Each front arm of our folding quadcopter is a channel, open below, with three 0.8 mm motor wires in it. Please design the piece that closes it. It must lie flush, come off for repair and leave nothing standing out, because the arm folds over another one.

Measure from the hinge axis along the arm, with z = 0 at the underside of the hinge.
- The opening runs from 7.6 to 68 mm. It is 4.3 mm wide up to 14.5 mm, then widens to 6.5 mm at 20 mm and beyond.
- The arm's underside is at z = 0 up to 12.5 mm, slopes to -3.7 at 19 mm, stays there to 61.5 mm and reaches -4.6 at 66.5 mm.
- Two bosses, 3.5 mm across, end at z = -1.0, at 30 and 56 mm. Each has a 1.35 mm pilot hole 4.8 mm deep.
- Beyond the slope the wires hang down to z = -0.1; nearer the hinge they stay above 2.4.

It carries handling loads only. We need 200,000 a year.

With only fingers pressing on it, the cover can be a thin strip: 1.1 mm of ABS, injection moulded, bent to follow the arm's slopes so that the underside runs through without a step. It is 6.2 mm wide, and 4.1 mm at the root, which leaves a gap of about 0.1 mm each side, and it stops at 67.5 mm.

Two 1.7 × 5 mm tapping screws go into the arm's bosses. A 1.1 mm strip can't hide a 1.4 mm head, so a round well, 5.5 mm across, rises from the strip at each screw and meets the boss at z = -1.0. It leaves 1.2 mm of plastic under the head, which then sits 0.1 mm below the surface. The screw still reaches 3.8 mm into the arm.

The wells end 0.9 mm below the wires, so they clear wires that lie beside the bosses. A loose wire left across the end of a boss would be crushed as the screw is tightened: tuck all three in beside the bosses before the cover goes on.

The model, in FreeCAD:

```python
"""Front arm cover."""

import math
import FreeCAD as App
import Part
from FreeCAD import Vector

WALL = 1.2
RIB_DRAFT = 0.6
CLEAR_D = 1.9
HEAD_ROOM_D = 3.6
WELL_D = 5.8  # boss round a sunk screw head
SCREW_SEAT = 1.2  # plastic under a head
FRONT = dict(length=75.5, width=9, depth=3.7, step=(12.5, 19), cup=4.6, screws=(30, 56))
CUP_R = 9.2
CHANNEL_START = 7.6
CHANNEL_NECK = 4.2
COVER_T, COVER_WELL = 1.1, 2.7


def lean(height, draft):
    return abs(height) * math.tan(math.radians(draft))


def face(points):
    return Part.Face(Part.makePolygon([*points, points[0]]))


def outline(corners, inset=0.0):
    """A face through counterclockwise corners (x, y), made smaller all round by inset."""
    points, moved = [Vector(x, y, 0) for x, y in corners], []
    for k, point in enumerate(points):
        a = (point - points[k - 1]).normalize()
        b = (points[(k + 1) % len(points)] - point).normalize()
        moved.append(point + Vector(-a.y - b.y, a.x + b.x, 0) * (inset / (1 + a.dot(b))))
    return face(moved)


def peg(x, y, root, tip, d, draft=RIB_DRAFT):
    """A boss or cored hole that has the diameter d at its tip and grows toward its root."""
    at = Vector(x, y, root)
    if draft:
        return Part.makeCone(d / 2 + lean(tip - root, draft), d / 2, tip - root, at)
    return Part.makeCylinder(d / 2, tip - root, at)


def along_y(corners, y0, y1):
    return face([Vector(x, y0, z) for x, z in corners]).extrude(Vector(0, y1 - y0, 0))


def screw_well(x, y, outside, meet):
    """What a screw from below takes out of its well: room for the head and the shank's hole."""
    return [peg(x, y, outside, meet - SCREW_SEAT, HEAD_ROOM_D), peg(x, y, meet - 2, meet + 1, CLEAR_D, 0)]


def arm_underside(arm):
    length = arm["length"]
    return [(-10, 0), (arm["step"][0], 0), (arm["step"][1], -arm["depth"]), (length - 14, -arm["depth"]), (length - 9, -arm["cup"]), (length + 12, -arm["cup"])]


def channel_plan(arm, inset):
    """The wire way from below. It is narrow in the root, where the arm bends most."""
    half = arm["width"] / 2 - WALL - 0.15
    flank = [(CHANNEL_START, CHANNEL_NECK / 2), (arm["step"][0] + 2, CHANNEL_NECK / 2), (arm["step"][1] + 1, half), (arm["length"] - CUP_R + 3, half)]
    return outline([*[(u, -v) for u, v in flank], *flank[::-1]], inset)


arm = FRONT

underside, well = arm_underside(arm), -arm["depth"] + COVER_WELL
topside = [(x + (0.4 if 0 < k < 3 else 0), z + COVER_T) for k, (x, z) in enumerate(underside)]

cover = along_y([*underside, *topside[::-1]], -9, 9)
channel = channel_plan(arm, 0.05)
channel.translate(Vector(0, 0, -9))
cover = cover.common(channel.extrude(Vector(0, 0, 18)))
cover = cover.common(Part.makeBox(arm["length"] - CUP_R + 1.2, 18, 18, Vector(0, -9, -9)))
cover = cover.multiFuse([peg(x, 0, -arm["depth"] + 0.5, well, WELL_D - 0.3) for x in arm["screws"]]).removeSplitter()
for x in arm["screws"]:
    for tool in screw_well(x, 0, -arm["depth"] - 1, well):
        cover = cover.cut(tool)

result = cover.removeSplitter()
Part.show(result)
```
